We need a post that holds the top plate of a small aircraft above its bottom plate, 33.5 mm face to face.

Heights are from the lower face. An M3 screw enters 6 mm from below, and a countersunk M3 enters 5.5 mm from above. A plastic side panel snaps onto the post with a clip of 5.1 mm bore and 4.1 mm mouth; the clip is 7 mm high and centred at 25 mm. The panel is pulled off often, so the clip must meet a smooth 5 mm round.

In a crash the battery drags the top plate sideways, and 27 N of that reaches the top of each post. A fitter must be able to hold the post while driving either screw. Yearly quantity: 3,000.

The clip wants a round and the fitter wants flats, so the post has both. I turn it from 5.5 mm hexagon bar in aluminium 6061-T6 and leave the lower part hexagonal for an M3 spanner. The top 13 mm is turned to 5 mm diameter, from 20.5 mm up, which covers the clip's 21.5 to 28.5 mm.

Both ends are tapped M3 for 7.5 mm and drilled to 11 mm, so neither screw bottoms.

The thinnest section is the round neck over the thread. Taking the post as a plain cantilever, with the full moment there, gives 27 x 33.5 / 10.7 mm³ = 85 MPa. The alloy yields at well over twice that.

The end edges are chamfered 0.3 mm, so the post sits flat on the plates.

CAD program (build123d, mm):

```python
"""Long standoff."""

import math
from build123d import *

MIDDLE_T = 2
ARM_T = 5
ARM_Z = 13
CLEAR_HEIGHT = 26.5
MIDDLE_Z = ARM_Z + ARM_T
DECK_Z = MIDDLE_Z + MIDDLE_T
TOP_Z = DECK_Z + CLEAR_HEIGHT
STANDOFF_D, STANDOFF_NECK = 5, 13  # the round top, which the panels clip on
STANDOFF_AF = 5.5  # the hexagon below it takes an M3 spanner
STANDOFF_THREAD, STANDOFF_DRILLED = 7.5, 11
LONG_STANDOFF = TOP_Z - ARM_Z
END_CHAMFER = 0.3
TAP_DRILL = {2: 1.6, 3: 2.5}
DRILL_POINT = 118


def blind_thread(size, threaded, drilled):
    """A blind tapped hole that runs down from z = 0."""
    core = TAP_DRILL[size] / 2
    with BuildPart() as hole:
        with BuildSketch(Plane.XZ):
            Polygon((0, 0), (0, -drilled - core / math.tan(math.radians(DRILL_POINT / 2))), (core, -drilled), (core, -threaded), (size / 2, -threaded), (size / 2, 0), align=None)
        revolve(axis=Axis.Z)
    return hole.part


def spacer(across, length, *thread, neck=0):
    """Hexagon bar, chamfered and tapped at both ends; its top is turned round over the neck's length."""
    face, rim, shank = across / 2 - END_CHAMFER, across * 0.6, STANDOFF_D / 2
    top = [(rim, length - rim + face), (face, length)]
    if neck:
        top = [(rim, length - neck - rim + shank), (shank, length - neck), (shank, length - END_CHAMFER), (shank - END_CHAMFER, length)]
    with BuildPart() as rod:
        with BuildSketch():
            RegularPolygon(across / 2, 6, major_radius=False)
        extrude(amount=length)
        with BuildSketch(Plane.XZ):
            Polygon((0, 0), (face, 0), (rim, rim - face), *top, (0, length), align=None)
        revolve(axis=Axis.Z, mode=Mode.INTERSECT)
        with Locations(Location((0, 0, length)), Location((0, 0, 0), (180, 0, 0))):
            add(blind_thread(*thread), mode=Mode.SUBTRACT)
    return rod.part


result = spacer(STANDOFF_AF, LONG_STANDOFF, 3, STANDOFF_THREAD, STANDOFF_DRILLED, neck=STANDOFF_NECK)
```
